Each drive wheel of a small indoor robot trails on a sprung arm. This part hinges the arm to the robot's steel base plate. Datum: the plate's top face, under the middle of the pivot axis.

- The axis is level, runs crosswise and lies 24 mm up.
- The arm is 29.6 mm wide. Its 10 mm shaft turns in two plastic bushes that press into this part: 12 mm outside, flange 18 x 1 mm on the arm's side.
- The plate has M6 threads 17 mm ahead of and behind the datum, and a 7 mm hole at the datum. A punch comes up through it to drive out the shaft's cross pin.
- Castor screw tips, M6 and 3 mm high, stand 28 mm ahead and 24 mm to either side.
- Worst load: 1 kN on a bush, with 30 N m twisting the part on the plate.
- Damp floors; 300 a year.

Two bearing walls and a foot make a U, so I cut it from 4 mm steel sheet and bend it twice. Inside it measures 33 mm: the arm, two 1 mm flanges and 1.4 mm of play.

The walls rise 38 mm, which leaves 8 mm of steel above each bush. The worst load presses 1,000/(12 x 4) = 21 MPa on a bush's seat. Bending would not keep two finished holes in line, so the 12 mm seats are drilled and reamed together afterwards.

The foot is 60 mm long, with 6.6 mm holes for the two M6 screws. At 7 kN each and a friction of 0.15 they hold 2 x 7,000 x 0.15 x 0.017 = 36 N m, against 30. A 7 mm hole between them passes the punch. The bends' 8 mm outside radius draws the foot in where the castor screws' tips stand, and leaves about 2 mm there. Zinc plating keeps off rust; the seats are masked.

The model, in build123d:

```python
"""Pivot fork."""

from build123d import *

PLATE_Z = 70
PLATE_T = 5
FLOOR = PLATE_Z + PLATE_T
PIVOT_Z = 99
FORK_W, FORK_L, FORK_T, FORK_HOLES = 41, 60, 4, (17, -17)
DRIFT_HOLE = 7  # through base plate and fork, for the punch that drives each cross pin out upward
CLEAR = {2: 2.4, 3: 3.4, 4: 4.5, 5: 5.5, 6: 6.6, 8: 9}
BUSH_D = 12

rise = PIVOT_Z - FLOOR
with BuildPart() as fork:
    with BuildSketch(Plane.XZ):
        with Locations((0, 60)):
            RectangleRounded(FORK_W, 120, 2 * FORK_T)
            RectangleRounded(FORK_W - 2 * FORK_T, 120 - 2 * FORK_T, FORK_T, mode=Mode.SUBTRACT)
    extrude(amount=FORK_L / 2, both=True)
    with BuildSketch(Plane.YZ):
        RectangleRounded(FORK_L, 2 * (rise + 14), 12)
        with Locations((0, rise)):
            Circle(BUSH_D / 2, mode=Mode.SUBTRACT)  # H7 for the bushes
    extrude(amount=FORK_W, both=True, mode=Mode.INTERSECT)
    with Locations([(0, y) for y in FORK_HOLES]):
        Hole(CLEAR[6] / 2)
    Hole(DRIFT_HOLE / 2)

result = fork.part
```
